- The body of a pneumatic swivel unit: two 50 mm rack pistons in it turn a pinion shaft.
- Datum: centre of the underside, x along the pistons, z up.
- Pistons at y ±38, z 45, 178 long, moving 43.8 either way; end covers at x ±134, M6 on 50 mm squares round each bore.
- Pinion 57 across; bearings 78 outside (lower face z 76) and 65 outside (upper face z 18).
- Top at z 84: air distributor with inlets at (±45, −8) and (±53.5, 8), M6 at (±41, ±24); stop blocks, M6 at x −45 and −23, y ±57.
- Machine: M10 at (±101, 0), 10 mm pins at (101, 22) and (−101, −22).
- Bearing cover, sunk in the underside: x ±91, y −61 to 71.5, z 0.5 to 5.5, on 20 M4 screws; its O-rings seal the air channels.
- Front, y −77.5: G1/8 at x ±45, z 18 and x ±53.5, z 38.
- Diagonal chambers share air, 8 bar; each end takes 4.7 kN blows.
- Oil mist; 300 a year.

The pistons run directly in this piece, so it needs hard, smooth bores in a light body. I mill it from 6061 bar, hone the cylinders and hard anodise it. A casting would still need most of these cuts, and at 300 a year its tooling has little to save.

The block is 268 x 155 x 84 mm. That leaves 14 mm of metal above the bores and 20 below. The lower wall is thicker because the air runs there: six channels of 4 x 4 mm, milled from a recess 5.5 mm deep, still leave 10.5 mm under the cylinders. Short drillings from the ends, front and top reach the channels through uprights drilled from below, so nothing has to be gun-drilled.

A 60 mm pocket clears the pinion by 1.5 mm and opens into both bores. Each bearing's outer ring rests on a shoulder, which takes the axial load. The mounting screws pass right through, with their heads sunk in the top. A 30 degree lead at each bore's mouth lets the seals in uncut.

CAD program (CadQuery, mm):

```python
"""Housing."""

import math
import cadquery as cq

M4 = (4, 0.7, 3.3)
M5 = (5, 0.8, 4.2)
M6 = (6, 1, 5)
G1_8 = (9.728, 0.907, 8.8)
DOWEL_D, DOWEL_L = 6, 16
DOWEL_GRIP = 0.03
LEAD = 0.5  # lead-in chamfer of seats, pilots and dowel holes
LENGTH, WIDTH, HEIGHT, EDGE = 268, 155, 84, 4
BORE_D, BORE_Y, BORE_Z, BORE_LEAD = 50, 38, 45, 0.8
POCKET_D = 60  # room for the pinion
MOUNT_X, MOUNT_D, MOUNT_CBORE, MOUNT_CBORE_DEPTH = 101, 11, 17, 10.5  # for ISO 4762 M10
LOCATOR_Y, LOCATOR_D, LOCATOR_DEPTH = 22, 10, 12  # H7 holes in the underside, beside the mounting holes
SETTING_X, SETTING_Y, SETTING_D, SETTING_DEPTH = 22, 31, 6, 7  # two pins from below hold the racks at the front stop, teeth upright, while the pinion goes in
SENSOR_HOLES = [(85, -15), (MOUNT_X, -15)]
SENSOR_TAP, SENSOR_DRILL = 8, 10  # M4 for a sensor bracket, two diameters deep in the aluminium
RUNOUT_R = 9.5  # the upper chamfers end in this cone beside the stop blocks
UPPER_BEARING, LOWER_BEARING = (60, 78, 10, 4.5), (50, 65, 7, 3.75)
UPPER_Z, LOWER_Z = 76, 11
LOWER_TOP = LOWER_Z + LOWER_BEARING[2]
RELIEF_D, RELIEF_DEPTH = 73, 1.5  # keeps the shoulder off the inner ring
CAP_L, CAP_FRONT, CAP_REAR, CAP_R, CAP_Z, CAP_T = 182, -61, 71.5, 12, 0.5, 5
CAP_PLAY, CAP_RECESS = 0.2, CAP_Z + CAP_T
CAP_SCREW_ROWS = {66: (0, 36, 70), 37.5: (0, 36, 70), 5: (70,), -26: (31, 70), -55: (31, 70)}  # y: x to either side
CAP_TAP = 8.2
CAP_DRILL = 9.5
WAY_W, WAY_DEPTH, WAY_BEND = 4, 4, 12  # a channel
WAY_PITCH = 11.5
UPRIGHT_D = 4.2  # the upright drilling at each end of a channel
PLUG_TAP = 6.6
GAUGE_X, PASSAGE_RISE = 88.5, 30  # a plugged gauge point of each line, above and below the front bore
PASSAGE_Y, PASSAGE_D, GAUGE_D = 46, 6.5, 5
LEG_X, LEG_CUT = 83, 36  # the channels' legs, and the corner that the inner one cuts off
LOW_PORT_X, LOW_PORT_Z, HIGH_PORT_X, HIGH_PORT_Z = 45, 18, 53.5, 38
PORT_TAP, PORT_DRILL = 8.5, 10
SPOT_D, SPOT_DEPTH, SPOT_OFFSET = 9, 0.5, 14  # spot faces for the ports' numbers
UNDERPASS_Z = 9
DROP_Y, RISER_Y, RISER_D, RISER_MEET = -67, 8, 5, 38  # the risers are drilled from both faces and meet at that height
LOW_WAY_X, WAY_START, HIGH_WAY_BOW = 43, -51, (57, -5)  # the channels that take the lines under the front bore
COVER_SQUARE = 50
COVER_TAP = 12
COVER_DRILL = 14
COVER_DOWEL_IN = 6
BOSS_SCREWS = [(x, y) for x in (41, -41) for y in (24, -24)]
BOSS_TAP = 11.6
BOSS_DRILL = 13.2
FOOT_DOWEL_X = -66
FOOT_DOWEL_IN = 5
BLOCK_X = -34
BLOCK_L = 44
BLOCK_W = 28
BLOCK_Y = WIDTH / 2 - BLOCK_W / 2
BLOCK_SCREW_X = 11
BLOCK_SCREW_Y = 6.5
BLOCK_TAP = 12.1
BLOCK_DRILL = 13.7
BLOCK_DOWEL_X = 7.5
BLOCK_DOWEL_Y = -5
BLOCK_DOWEL_D = 8
BLOCK_DOWEL_HOLE = 12
COVER_SCREWS = [(y + dy, BORE_Z + dz) for y in (-BORE_Y, BORE_Y) for dy in (-COVER_SQUARE / 2, COVER_SQUARE / 2) for dz in (-COVER_SQUARE / 2, COVER_SQUARE / 2)]
COVER_DOWELS = [(0, BORE_Z - PASSAGE_RISE), (0, BORE_Z + PASSAGE_RISE)]
PORTS = [(s * x, z) for x, z in ((LOW_PORT_X, LOW_PORT_Z), (HIGH_PORT_X, HIGH_PORT_Z)) for s in (1, -1)]
SPOTS = [(s * x, z) for x, z in ((LOW_PORT_X - SPOT_OFFSET, LOW_PORT_Z), (HIGH_PORT_X, HIGH_PORT_Z + SPOT_OFFSET)) for s in (1, -1)]
RISERS = [(x, -RISER_Y if z == LOW_PORT_Z else RISER_Y) for x, z in PORTS]
BLOCK_SCREWS = [(BLOCK_X + x, s * (BLOCK_Y - BLOCK_SCREW_Y)) for s in (-1, 1) for x in (-BLOCK_SCREW_X, BLOCK_SCREW_X)]
BLOCK_DOWELS = [(BLOCK_X + x, s * (BLOCK_Y - BLOCK_DOWEL_Y)) for s in (-1, 1) for x in (-BLOCK_DOWEL_X, BLOCK_DOWEL_X)]
LOCATORS = [(s * MOUNT_X, s * LOCATOR_Y) for s in (1, -1)]
SETTING_HOLES = [(s * SETTING_X, -s * SETTING_Y) for s in (1, -1)]
GAUGE_MOUTH = (-PASSAGE_Y, BORE_Z + PASSAGE_RISE)
RUNOUT = math.sqrt(RUNOUT_R**2 - (RUNOUT_R - EDGE) ** 2)
CAP_SCREWS = [(x, y) for y, row in CAP_SCREW_ROWS.items() for x in sorted({*row, *(-x for x in row)})]
ELBOW_WAY = [(LEG_X, -PASSAGE_Y), (LEG_X, PASSAGE_Y - LEG_CUT), (LEG_X - LEG_CUT, PASSAGE_Y), (WAY_PITCH - LEG_X, PASSAGE_Y)]
BANJO_WAY = [(-LEG_X, -PASSAGE_Y), (-LEG_X, PASSAGE_Y + WAY_PITCH), (LEG_X - WAY_PITCH, PASSAGE_Y + WAY_PITCH), (LEG_X, PASSAGE_Y)]
LOW_WAY = [(LOW_WAY_X, WAY_START), (LOW_PORT_X, -RISER_Y)]
HIGH_WAY = [(LOW_WAY_X + WAY_PITCH, WAY_START), HIGH_WAY_BOW, (HIGH_PORT_X, RISER_Y)]
WAYS = [ELBOW_WAY, BANJO_WAY, *[[(s * x, y) for x, y in way] for way in (LOW_WAY, HIGH_WAY) for s in (1, -1)]]
DRIVE_ENDS = [way[k] for way in (ELBOW_WAY, BANJO_WAY) for k in (0, -1)]
UPRIGHTS = {
    BORE_Z - PASSAGE_RISE: DRIVE_ENDS,
    LOW_PORT_Z: [(s * LOW_WAY_X, WAY_START) for s in (1, -1)],
    UNDERPASS_Z + 2: [(s * HIGH_WAY[0][0], WAY_START) for s in (1, -1)],
    RISER_MEET + 1: RISERS,
}
PLUGGED = [
    *[((s * GAUGE_X, -WIDTH / 2, BORE_Z + s * PASSAGE_RISE), (0, -1, 0), M5[2], WIDTH / 2 - PASSAGE_Y) for s in (1, -1)],
    *[((s * HIGH_PORT_X, -WIDTH / 2, UNDERPASS_Z), (0, -1, 0), M5[2], WIDTH / 2 + WAY_START + 1) for s in (1, -1)],
    *[((s * HIGH_PORT_X, DROP_Y, 0), (0, 0, -1), M5[2], HIGH_PORT_Z) for s in (1, -1)],
]
PASSAGES = [
    *[((math.copysign(LENGTH / 2, x), y, BORE_Z - PASSAGE_RISE), (math.copysign(1, x), 0, 0), PASSAGE_D, LENGTH / 2 - abs(x)) for x, y in DRIVE_ENDS],
    ((LENGTH / 2, *GAUGE_MOUTH), (1, 0, 0), GAUGE_D, LENGTH / 2 - GAUGE_X + 1),
    *[((s * LOW_WAY_X, -WIDTH / 2, LOW_PORT_Z), (0, -1, 0), WAY_W, WIDTH / 2 + WAY_START + 0.5) for s in (1, -1)],
    *[((x, y, HEIGHT), (0, 0, 1), RISER_D, HEIGHT - RISER_MEET) for x, y in RISERS],
]


def facing(point, outward):
    """A plane on a face, its z pointing out of the metal."""
    across = (0, outward[0], 0) if outward[0] else (1, 0, 0)
    return cq.Plane(cq.Vector(*point), cq.Vector(*across), cq.Vector(*outward))


def from_below(points, z=0):
    """Points of the part, seen on the BOTTOM plane."""
    return [(x, -y, -z) for x, y in points]


def turned(plane, points, profile):
    """Round cutters at the points of a plane; the profile gives radius and height."""
    cutter = cq.Workplane("XZ").polyline(profile).close().revolve(360, (0, 0, 0), (0, 1, 0)).val()
    return cq.Workplane(plane).pushPoints(points).eachpoint(lambda loc: cutter.moved(loc), useLocalCoordinates=True)


def tip(d, point):
    return d / 2 / math.tan(math.radians(point / 2))


def drilled(plane, points, d, depth, point=140):
    """A drilled hole at each point; depth is that of the full diameter."""
    return turned(plane, points, [(0, 0), (d / 2, 0), (d / 2, -depth), (0, -depth - tip(d, point))])


def tapped(plane, points, thread, tap_depth, drill_depth, point=140):
    major, _, drill = thread
    return turned(plane, points, [
        (0, 0),
        (major / 2, 0),
        (major / 2, -tap_depth),
        (drill / 2, -tap_depth),
        (drill / 2, -drill_depth),
        (0, -drill_depth - tip(drill, point)),
    ])


def reamed(plane, points, d, depth):
    """A flat-bottomed hole with a 90 degree chamfer at its mouth."""
    return turned(plane, points, [(0, 0), (d / 2 + LEAD, 0), (d / 2, -LEAD), (d / 2, -depth), (0, -depth)])


def channel(corners, depth):
    """A round-ended channel along the corners, cut from the underside."""
    if len(corners) > 2:
        line = cq.Wire.makePolygon([cq.Vector(x, y, 0) for x, y in corners]).fillet(WAY_BEND)
        outline = line.offset2D(WAY_W / 2)[0]
        return cq.Workplane(obj=cq.Solid.extrudeLinear(outline, [], cq.Vector(0, 0, depth)))
    (x0, y0), (x1, y1) = corners
    return (
        cq.Workplane("XY")
        .center((x0 + x1) / 2, (y0 + y1) / 2)
        .slot2D(math.hypot(x1 - x0, y1 - y0) + WAY_W, WAY_W, math.degrees(math.atan2(y1 - y0, x1 - x0)))
        .extrude(depth)
    )


TOP = facing((0, 0, HEIGHT), (0, 0, 1))
BOTTOM = facing((0, 0, 0), (0, 0, -1))
FRONT = facing((0, -WIDTH / 2, 0), (0, -1, 0))
RIGHT = facing((LENGTH / 2, 0, 0), (1, 0, 0))
LEFT = facing((-LENGTH / 2, 0, 0), (-1, 0, 0))
BORES = [(-BORE_Y, BORE_Z), (BORE_Y, BORE_Z)]

housing = (
    cq.Workplane("XY")
    .box(LENGTH, WIDTH, HEIGHT, centered=(True, True, False))
    .edges("|X and <Z")
    .chamfer(EDGE)
)

# upper chamfers, broken off where the stop blocks stand
for side in (-1, 1):
    for way in (-1, 1):
        x = BLOCK_X + way * (BLOCK_L / 2 + RUNOUT)
        y = side * (WIDTH / 2 + RUNOUT_R - EDGE)
        vee = (
            cq.Workplane("YZ", origin=(x, 0, 0))
            .polyline([(y - RUNOUT_R, HEIGHT), (y, HEIGHT - RUNOUT_R), (y + RUNOUT_R, HEIGHT)])
            .close()
            .extrude(way * LENGTH)
        )
        housing = housing.cut(vee)
        housing = housing.cut(turned(TOP, [(x, y)], [(0, 0), (RUNOUT_R, 0), (0, -RUNOUT_R)]))

# cylinders, with a 30 degree lead for the seals
lead_depth = BORE_LEAD * math.sqrt(3)
lead = [(0, 0), (BORE_D / 2 + BORE_LEAD, 0), (BORE_D / 2, -lead_depth), (0, -lead_depth)]
for end in (RIGHT, LEFT):
    housing = (
        housing.cut(turned(end, BORES, lead))
        .cut(tapped(end, COVER_SCREWS, M6, COVER_TAP, COVER_DRILL))
        .cut(reamed(end, COVER_DOWELS, DOWEL_D - DOWEL_GRIP, DOWEL_L - COVER_DOWEL_IN + 1))
    )
housing = housing.cut(drilled(RIGHT, BORES, BORE_D, LENGTH, 180))

# pinion pocket and bearing seats
cap_recess = (
    cq.Workplane("XY", origin=(0, (CAP_FRONT + CAP_REAR) / 2, 0))
    .rect(CAP_L + 2 * CAP_PLAY, CAP_REAR - CAP_FRONT + 2 * CAP_PLAY)
    .extrude(CAP_RECESS)
    .edges("|Z")
    .fillet(CAP_R + CAP_PLAY)
)
housing = (
    housing.cut(drilled(TOP, [(0, 0)], POCKET_D, HEIGHT, 180))
    .cut(drilled(TOP, [(0, 0)], RELIEF_D, HEIGHT - UPPER_Z + RELIEF_DEPTH, 180))
    .cut(reamed(TOP, [(0, 0)], UPPER_BEARING[1], HEIGHT - UPPER_Z))
    .cut(cap_recess)
    .cut(reamed(BOTTOM, from_below([(0, 0)], CAP_RECESS), LOWER_BEARING[1], LOWER_TOP - CAP_RECESS))
    .cut(tapped(BOTTOM, from_below(CAP_SCREWS, CAP_RECESS), M4, CAP_TAP, CAP_DRILL))
    .cut(drilled(BOTTOM, from_below(SETTING_HOLES), SETTING_D, BORE_Z - BORE_D / 2 + SETTING_DEPTH))
)

# mounting
housing = (
    housing.copyWorkplane(cq.Workplane(TOP))
    .pushPoints([(-MOUNT_X, 0), (MOUNT_X, 0)])
    .cboreHole(MOUNT_D, MOUNT_CBORE, MOUNT_CBORE_DEPTH)
    .cut(reamed(BOTTOM, from_below(LOCATORS), LOCATOR_D, LOCATOR_DEPTH))
)

# distributor, stop blocks and sensor bracket
housing = (
    housing.cut(tapped(TOP, BOSS_SCREWS, M6, BOSS_TAP, BOSS_DRILL))
    .cut(reamed(TOP, [(FOOT_DOWEL_X, 0)], DOWEL_D - DOWEL_GRIP, DOWEL_L - FOOT_DOWEL_IN + 1))
    .cut(tapped(TOP, BLOCK_SCREWS, M6, BLOCK_TAP, BLOCK_DRILL))
    .cut(reamed(TOP, BLOCK_DOWELS, BLOCK_DOWEL_D - DOWEL_GRIP, BLOCK_DOWEL_HOLE))
    .cut(tapped(TOP, SENSOR_HOLES, M4, SENSOR_TAP, SENSOR_DRILL))
)

# feed-through ports, ISO 228 G1/8
housing = (
    housing.cut(tapped(FRONT, PORTS, G1_8, PORT_TAP, PORT_DRILL, 180))
    .cut(drilled(FRONT, SPOTS, SPOT_D, SPOT_DEPTH, 180))
)

# air channels and passages
for way in WAYS:
    housing = housing.cut(channel(way, CAP_RECESS + WAY_DEPTH))
for height, points in UPRIGHTS.items():
    housing = housing.cut(drilled(BOTTOM, from_below(points), UPRIGHT_D, height))
for mouth, outward, d, depth in PLUGGED + PASSAGES:
    housing = housing.cut(drilled(facing(mouth, outward), [(0, 0)], d, depth, 118))
for mouth, outward, *_ in PLUGGED:
    housing = housing.cut(drilled(facing(mouth, outward), [(0, 0)], M5[0], PLUG_TAP, 180))

result = housing
```
